This is a side wall of the battery box under a drone, joining floor, hub and landing legs; 120 are needed a year. From the middle of the floor's top, with x outward, the wall leans from x = 165 at the floor to x = 111 at the hub's underside, 148 mm up. Rods 12 mm thick at (102.5, ±45) clamp it to the hub with M6 screws. M4 screws come up through the floor at x = 150, y = -120, 0 and 120. The end panels begin at y = ±150.5 and are screwed from outside with M4 at y = ±139, 35 and 120 mm up the slope. Leg stays pull outward with up to 660 N each on M5 screws at y = ±75, 18.3 mm up the slope, with a spreader plate inside. It gets wet, and there is no budget for press tools.

One sheet, laser cut and bent twice, makes wall and both flanges without a tool of its own. I use 5052 aluminium, which bends well and stands wet weather, 1.5 mm thick with 1.5 mm inside radii.

The wall is 300 mm long, which leaves 0.5 mm to each end panel. Both flanges turn inward and are 22 mm wide. The upper one lies flat under the hub, and the rods' 12 mm faces land on it just short of the bend. The lower one lies on the floor and has three 5.4 mm holes for press-in M4 nuts, since nobody can reach inside with a spanner once the box is closed.

The stay screws sit low on purpose: there the folded foot stiffens the sheet, and the spreader can hand the pull to it. All holes are cut in the flat. After bending, the two open edges are deburred for the hands that reach in.

The part in FreeCAD (millimetres):

```python
"""Box side. It lies on its outer face, with x up the side from its foot."""

import math
import FreeCAD as App
import Part
from FreeCAD import Vector

ARM_Z = 608                                             # arm axes above the ground, not the box's floor
CLEAR = {3: 3.4, 4: 4.5, 5: 5.5, 6: 6.6}
PLATE_T = 5
ROOT_H = 44
DECK_LOW = ARM_Z - ROOT_H / 2
HUB_UNDER = DECK_LOW - PLATE_T
TRACK = 764
SPLAY = 24
LEG_Y = 75
FOAM_D = 38
SKID_Z = FOAM_D / 2
STAY_Z = 460
STAY_RUN = (STAY_Z - SKID_Z) / math.cos(math.radians(SPLAY))
BOX_TOP_HALF, BOX_H, BOX_SLOPE, SHEET_T, BEND_R = 111, 148, 20, 1.5, 1.5
SIDE_HALF_L = 150
BOX_FLANGE = 22
FLOOR_Z = HUB_UNDER - BOX_H
BOX_FOOT_HALF = BOX_TOP_HALF + BOX_H * math.tan(math.radians(BOX_SLOPE))
FLOOR_SCREWS = [(BOX_FOOT_HALF - 15, y) for y in (-120, 0, 120)]
END_SCREW_Y = 139
END_SCREW_RUNS = (35, 120)
HANGERS = [(x, y) for x in (-102.5, 102.5) for y in (-45, 45)]
STAY_GAP = (TRACK / 2 - STAY_RUN * math.sin(math.radians(SPLAY)) - BOX_TOP_HALF - (HUB_UNDER - STAY_Z) * math.tan(math.radians(BOX_SLOPE))) * math.cos(math.radians(BOX_SLOPE))
STAY_SCREW_RUN = (STAY_Z - STAY_GAP * math.sin(math.radians(BOX_SLOPE)) - FLOOR_Z) / math.cos(math.radians(BOX_SLOPE))
COS = lambda degrees: math.cos(math.radians(degrees))
TAN = lambda degrees: math.tan(math.radians(degrees))


def outline(points, y):
    """A face through (x, z) points at y; a third number rounds that corner."""
    corners = [Vector(p[0], y, p[1]) for p in points]
    bends = []
    for i, p in enumerate(points):
        corner = corners[i]
        if len(p) == 2:
            bends.append([corner])
            continue
        radius = p[2]
        back = (corners[i - 1] - corner).normalize()
        ahead = (corners[(i + 1) % len(corners)] - corner).normalize()
        half = back.getAngle(ahead) / 2
        reach = radius / math.tan(half)
        middle = corner + (back + ahead).normalize() * (radius / math.sin(half) - radius)
        bends.append([corner + back * reach, middle, corner + ahead * reach])
    edges = []
    for i, bend in enumerate(bends):
        edges.append(Part.LineSegment(bends[i - 1][-1], bend[0]).toShape())
        if len(bend) == 3:
            edges.append(Part.Arc(*bend).toShape())
    return Part.Face(Part.Wire(edges))


def holes(shape, z, spots, d, depth):
    """Cuts holes from z down."""
    return shape.cut([Part.makeCylinder(d / 2, depth, Vector(x, y, z - depth)) for x, y in spots])


CLINCH_HOLE = 5.4                                       # for a self-clinching M4 nut


def side_x(z, depth):
    return BOX_FOOT_HALF - z * TAN(BOX_SLOPE) - depth / COS(BOX_SLOPE)


SIDE_PLACE = App.Placement(Vector(BOX_FOOT_HALF, 0, 0), App.Rotation(Vector(0, 1, 0), -90 - BOX_SLOPE))

t, top_end, foot_end, box = SHEET_T, BOX_TOP_HALF - BOX_FLANGE, BOX_FOOT_HALF - BOX_FLANGE, SIDE_PLACE.inverse()

# upright, as it stands in the box
side = outline([(foot_end, 0), (BOX_FOOT_HALF, 0, BEND_R + t), (BOX_TOP_HALF, BOX_H, BEND_R + t), (top_end, BOX_H), (top_end, BOX_H - t),
                (side_x(BOX_H - t, t), BOX_H - t, BEND_R), (side_x(t, t), t, BEND_R), (foot_end, t)], -SIDE_HALF_L).extrude(Vector(0, 2 * SIDE_HALF_L, 0))
side = holes(side, BOX_H, HANGERS[2:], CLEAR[6], t)
side = holes(side, t, FLOOR_SCREWS, CLINCH_HOLE, t)

# laid on its outer face
side = side.transformed(box.toMatrix())
side = holes(side, t, [(run, y) for run in END_SCREW_RUNS for y in (-END_SCREW_Y, END_SCREW_Y)], CLEAR[4], t)
side = holes(side, t, [(STAY_SCREW_RUN, y) for y in (-LEG_Y, LEG_Y)], CLEAR[5], t)

result = side
Part.show(result)
```
